- Head for a cast epoxy push rod in a 12 kV breaker. The resin is cast round it.
- Datum: the resin's top face, 38 mm across.
- A plug with an M25 × 1 thread, 8 mm long, screws in from above; its 32 mm flange seats 6 mm above the datum.
- Under the plug there must be room for 13.8 mm of disc springs, 23 mm across, then for a bolt head 23.5 mm across and 5 mm thick, which sinks another 5.5 mm.
- The plug pushes down with 1,640 N when closed. At each trip it pulls up with about 4.5 kN, an estimate to be tested.
- The torque for tightening the plug must not reach the resin.
- The part is live. An earthed metal rod in the same resin ends 96 mm below the datum.
- A terminal plate comes within 11.5 mm above the datum at full stroke.
- 25,000 operations; 3,600 pieces a year.

The stack inside sets the depth: 8 + 13.8 + 5 + 5.5 = 32.3 mm from the rim. That makes the part a cup, bored to 24 mm for the bolt head and threaded M25 × 1 for its first 10 mm.

Outside it is 28 mm, which leaves 5 mm of resin round it at the top. The wall is thinnest at the thread: 4,500/(π/4 × (28² − 25²)) = 36 MPa at a trip, low for steel.

A groove 2 mm deep locks the cup into the resin. It lies below the bore's floor, in solid metal; higher up it would cut through the 2 mm wall. The lower end is rounded by 4 mm to ease the electric field, and stops 55 mm from the earthed rod.

The 34 mm rim rests on the resin and takes the push. Its two flats, 30 mm apart, hold a spanner against the plug's torque.

Free-cutting steel suits this boring and threading. It is zinc-plated, but left bare where the resin grips.

CAD program (FreeCAD, mm):

```python
"""Insulator socket. A cup in the insulator's head; the link's head sinks into it over the wipe."""

import FreeCAD as App
import Part
from FreeCAD import Vector

WIPE = 3.5
STEM_END = 280
SEAT_T = 3
CONTACT_SPRING = dict(wire=5.3, outer=30, active_coils=3.5, free_length=47.3, fitted_length=40)  # 1,110 N open, 1,640 N closed
SPRING_Z = STEM_END - SEAT_T - CONTACT_SPRING["fitted_length"]
PLUG_T = 6
PLUG_THREAD = 25
PLUG_PITCH = 1
PLUG_L = 8
CUSHION_DISC, CUSHION_CONE, CUSHION_PAIRS = (12.2, 23, 1.5), 0.45, 4  # 4.4 kN/mm: a trip picks up the moving contact with 4.5 kN
PAIR_H, SOCKET_TOP = 2 * CUSHION_DISC[2] + CUSHION_CONE, SPRING_Z - PLUG_T
CUSHION_Z = SOCKET_TOP - PLUG_L - CUSHION_PAIRS * PAIR_H
LINK_HEAD_T = 5
LINK_PLAY = WIPE + 2
SOCKET_DEPTH = SOCKET_TOP - CUSHION_Z + LINK_HEAD_T + LINK_PLAY
SOCKET_D, SOCKET_RIM, SOCKET_FLATS, SOCKET_H, SOCKET_SUNK, SOCKET_TAP = 28, 34, 30, 6, 17, PLUG_L + 2
TAIL_L = 24
SOCKET_GROOVES = (10,)


def profile(*corners):
    """Half the section of a round piece, as (r, z)."""
    points = [Vector(r, 0, z) for r, z in corners]
    return Part.Face(Part.makePolygon(points + points[:1]))


def insert_tail(d, grooves, z, way):
    """The grooved end by which an insert holds in the resin."""
    r = d / 2
    waists = [corner for v in grooves for corner in ((r, v), (r - 2, v + 2), (r - 2, v + 5), (r, v + 7))]
    steps = [(0, 0), (r, 0), *waists, (r, TAIL_L), (0, TAIL_L)]
    tail = profile(*[(u, z + way * v) for u, v in steps]).revolve(Vector(0, 0, 0), Vector(0, 0, 1), 360)
    end = z + way * TAIL_L
    return tail.makeFillet(4, [e for e in tail.Edges if abs(e.CenterOfMass.z - end) < 0.01])


socket = Part.makeCylinder(SOCKET_RIM / 2, SOCKET_H)
socket = socket.makeFillet(1, [e for e in socket.Edges if abs(e.CenterOfMass.z - SOCKET_H) < 0.01])
socket = socket.common(Part.makeBox(SOCKET_FLATS, 2 * SOCKET_RIM, 4 * SOCKET_H,
                                    Vector(-SOCKET_FLATS / 2, -SOCKET_RIM, -2 * SOCKET_H)))  # spanner flats
socket = socket.fuse(Part.makeCylinder(SOCKET_D / 2, SOCKET_SUNK, Vector(0, 0, -SOCKET_SUNK)))
socket = socket.fuse(insert_tail(SOCKET_D, SOCKET_GROOVES, -SOCKET_SUNK, -1))
for d, depth in ((PLUG_THREAD - PLUG_PITCH, SOCKET_DEPTH), (PLUG_THREAD, SOCKET_TAP)):
    socket = socket.cut(Part.makeCylinder(d / 2, depth, Vector(0, 0, SOCKET_H - depth)))

result = socket
Part.show(result)
```
